When an industrial robot is moved, a fork-lift's two tines carry it in steel pockets. One pocket has to stand well away from the robot's column. Design the beam that holds it there.

- Datum: the outer face of an upright steel plate, 240 mm wide and 150 mm high, which is screwed to the column.
- The pocket is a steel box tube, 150 mm wide, 420 mm long and parallel to the plate. Its centre line is 253 mm from the plate, and its mid-length is opposite the middle of the plate's width. Its underside, 3 mm below the plate's centre, is flat but for 12 mm corner radii. The beam joins it from below.
- Screw heads, 24 mm across, sit 90 mm to each side of the plate's centre and 42 mm below it. Keep them reachable.
- Load: half the robot, 7 kN upward, doubled for bumps. The tine may press anywhere along the pocket.
- Plate and pocket are mild steel; the joints are permanent.
- 1,000 a year.

Two loads matter. Bending at the plate is 14 kN x 253 mm = 3.5 kN m. If the tine presses at one end of the pocket, it also twists the beam with 14 kN x 210 mm = 2.9 kN m. Twist calls for a closed section, so the beam is box tube, not channel or flat bar.

The size is 120 x 60 x 6 mm, laid flat. Bending gives about 97 MPa and twist 40 MPa, together some 120 MPa, half the yield of S235. At 120 mm wide it clears the screw heads by 18 mm on each side. At 60 mm high it ends 12 mm above the plate's lower edge, which leaves room for a weld.

The length is 316 mm. The beam thus lies under the whole flat of the pocket and stops where the far corner begins to curve.

Mild steel S235 welds readily to both neighbours. Two square saw cuts make the part; paint follows after welding.

The model, in CadQuery:

```python
"""Outrigger. z runs outward from the plate's face and y is up; the origin is on the beam's axis, 33 mm below the plate's centre."""

import cadquery as cq

POCKET_WIDE = 150
POCKET_WALL = 6
POCKET_PLATE = 15
POCKET_Y = -272
FAR_POCKET_Y = 540
OUTRIGGER = (120, 60)

OUTRIGGER_LONG = FAR_POCKET_Y + POCKET_WIDE / 2 - 2 * POCKET_WALL + POCKET_Y - POCKET_PLATE


def make_outrigger():
    long, wide = OUTRIGGER
    beam = cq.Workplane("XY").rect(long, wide).extrude(OUTRIGGER_LONG).edges("|Z").fillet(2 * POCKET_WALL)
    bore = (
        cq.Workplane("XY")
        .rect(long - 2 * POCKET_WALL, wide - 2 * POCKET_WALL)
        .extrude(OUTRIGGER_LONG)
        .edges("|Z")
        .fillet(POCKET_WALL)
    )
    return beam.cut(bore)


result = make_outrigger()
```
